Design the sliding stem that ties a suction cup to its frame. It runs in two bushes of 20 mm bore inside a sleeve 52 mm long, 23 mm in bore and 28 mm outside. In front, an aluminium disc 18 mm thick with an M16 thread carries the cup, and its front face must stay clear. The disc has to move between touching the sleeve's front end and standing 10 mm off it, where the stem's rear end stops it. A glass sheet weighs on each cup with 490 N, 46 mm in front of the disc's back face when upright, or straight along the stem when flat. The stem goes in from behind and must be tightened from there. The yearly need is 240, four to a machine.

Sleeve and travel give the sliding length: 52 + 10 = 62 mm from head to shoulder, turned to 19.96 mm to run in the bushes. The shoulder clamps against the disc's back, so the joint resists the sideways load instead of leaving it to the thread.

The M16 end is 17 mm long, 1 mm short of the disc's front face. Behind the thread a 13 mm relief lets it screw right home. This is the weakest section: 490 N at 46 mm would give 104 MPa there even without help from the shoulder, so I use C45. At the front bush the full diameter sees only 43 MPa.

Turning it from 24 mm hexagon bar leaves the head ready-made. It is 5 mm thick, takes a spanner from behind, and measures 27.7 mm over its corners, so it can't pull into the sleeve's 23 mm bore. Zinc plating finishes it.

CAD program (FreeCAD, mm):

```python
"""Cup stem."""

import math

import FreeCAD as App
import Part
from FreeCAD import Vector

CUP_TRAVEL = 10
LEAD_IN = 0.5
RUN_PLAY = 0.04  # a journal under its bush
BUSH_D = 20
BUSH_L = 25
STEM_THREAD = 17
STEM_HEAD = 5
STEM_HEX = 24
GUIDE_L = 2 * BUSH_L + 2  # two bushes, so that a cup still slides when only its rim touches
STEM_RELIEF = (13, 4)


def half_section(*points):
    """The section of a round piece, from (diameter, z) corners."""
    corners = [Vector(d / 2, 0, z) for d, z in points]
    return Part.Face(Part.makePolygon(corners + corners[:1]))


d, length, (relief, wide) = BUSH_D - RUN_PLAY, GUIDE_L + CUP_TRAVEL, STEM_RELIEF
stem = half_section((0, 0), (d, 0), (d, length - LEAD_IN), (d - 2 * LEAD_IN, length), (relief, length), (relief, length + wide), (16, length + wide),
                    (16, length + STEM_THREAD - 1.5), (relief, length + STEM_THREAD), (0, length + STEM_THREAD)).revolve(Vector(0, 0, 0), Vector(0, 0, 1), 360)

corner_r = STEM_HEX / 2 / math.cos(math.pi / 6)
corners = [Vector(corner_r * math.cos(i * math.pi / 3), corner_r * math.sin(i * math.pi / 3), 0) for i in range(6)]
head = Part.Face(Part.makePolygon(corners + corners[:1])).extrude(Vector(0, 0, -STEM_HEAD))

result = stem.fuse(head).removeSplitter()
Part.show(result)
```
